A tall camera rover needs each of its long sides closed, so that direct sun does not stripe the crop between them. Heights are from the ground, and lengths from the machine's middle.

- The frame is 1,500 mm long. Its lowest rail is centred at 337.5 mm, its middle rail at 2,022.5 mm and its top rail at 2,540.5 mm.
- Clips with 9.8 mm spigots sit on the posts at ±727.5 mm, at heights 400, 805, 1,210 and 1,615 mm.
- On the lowest rail they sit at 0 and ±363.75 mm; on the other two at 0, ±363.75 and ±727.5 mm.
- The posts and the lowest rail lie 45 mm further in than the other two rails. Their clips stand on 45 mm spacers, so that all clips hold the cover in one plane.
- Stiff strips, 35 mm wide on the rails and 45 mm on the posts, are heat-sealed on along these rows and take the clips' load.
- The seams pull with up to 0.3 N/mm in a gust.
- It must be light, diffuse the sun and come off for repair. Ten a year.

The side is flat, so the cover can be a plain rectangle with no seams of its own. I cut it from soft white PP film, which scatters sunlight and heat-seals to strips of the same polymer.

At 0.2 mm thick, the gust's 0.3 N/mm makes 1.5 MPa, against about 10 MPa where such film yields. The whole sheet weighs only about 0.6 kg.

It measures 1,500 x 2,238 mm. That reaches both ends of the frame and 17.5 mm beyond the lowest and highest rows, which is half the width of the 35 mm strips. The outer holes lie 22.5 mm from the upright edges, half the width of the 45 mm ones.

The 21 holes are 10 mm, an easy fit for the spigots. They only locate the sheet; the sealed strips carry the pull, so no hole in the thin film is loaded.

The part in CadQuery (millimetres):

```python
"""Side film, drawn lying down: x runs along the machine from its middle, and y is the height from the ground."""

import cadquery as cq

ENDS = (-1, 1)
SECTION = 45
HALF = SECTION / 2
CAP_T = 3
POST_L = 2200
RAIL_L = 1500
FOOT_Z = 270  # underside of the 45 mm members under the low rails
LOW_Z = FOOT_Z + SECTION  # underside of the low rails
POST_Z = LOW_Z + SECTION
TOP_Z = POST_Z + POST_L + CAP_T
CLEAR_Z = 2000  # clear height under the cross rails
END = RAIL_L / 2  # the frame's ends
POST_Y = END - HALF
FILM_T = 0.2  # white polyolefin greenhouse film
ROW_W = 35
EYELET_D = 10
SIDE_LEVELS = (CLEAR_Z + HALF, TOP_Z - HALF)
ROW_LEVELS = (LOW_Z + HALF, *SIDE_LEVELS)
SIDE_L, SIDE_BOTTOM, SIDE_TOP = RAIL_L, ROW_LEVELS[0] - ROW_W / 2, ROW_LEVELS[-1] + ROW_W / 2
ROW_CLIPS = [k * POST_Y / 2 for k in (-2, -1, 0, 1, 2)]  # along a side rail
POST_SPACERS = range(400, CLEAR_Z, 405)
SIDE_CLIPS = [(end * POST_Y, z) for end in ENDS for z in POST_SPACERS] + [(y, ROW_LEVELS[0]) for y in ROW_CLIPS[1:-1]]  # on spacers


def film_sheet(size, middle, holes, thickness):
    """A flat sheet or tape on z = 0, with holes for the clips."""
    return (
        cq.Workplane("XY")
        .moveTo(*middle)
        .rect(*size)
        .pushPoints(holes)
        .circle(EYELET_D / 2)
        .extrude(thickness)
    )


holes = SIDE_CLIPS + [(y, z) for y in ROW_CLIPS for z in SIDE_LEVELS]

result = film_sheet((SIDE_L, SIDE_TOP - SIDE_BOTTOM), (0, (SIDE_TOP + SIDE_BOTTOM) / 2), holes, FILM_T)
```
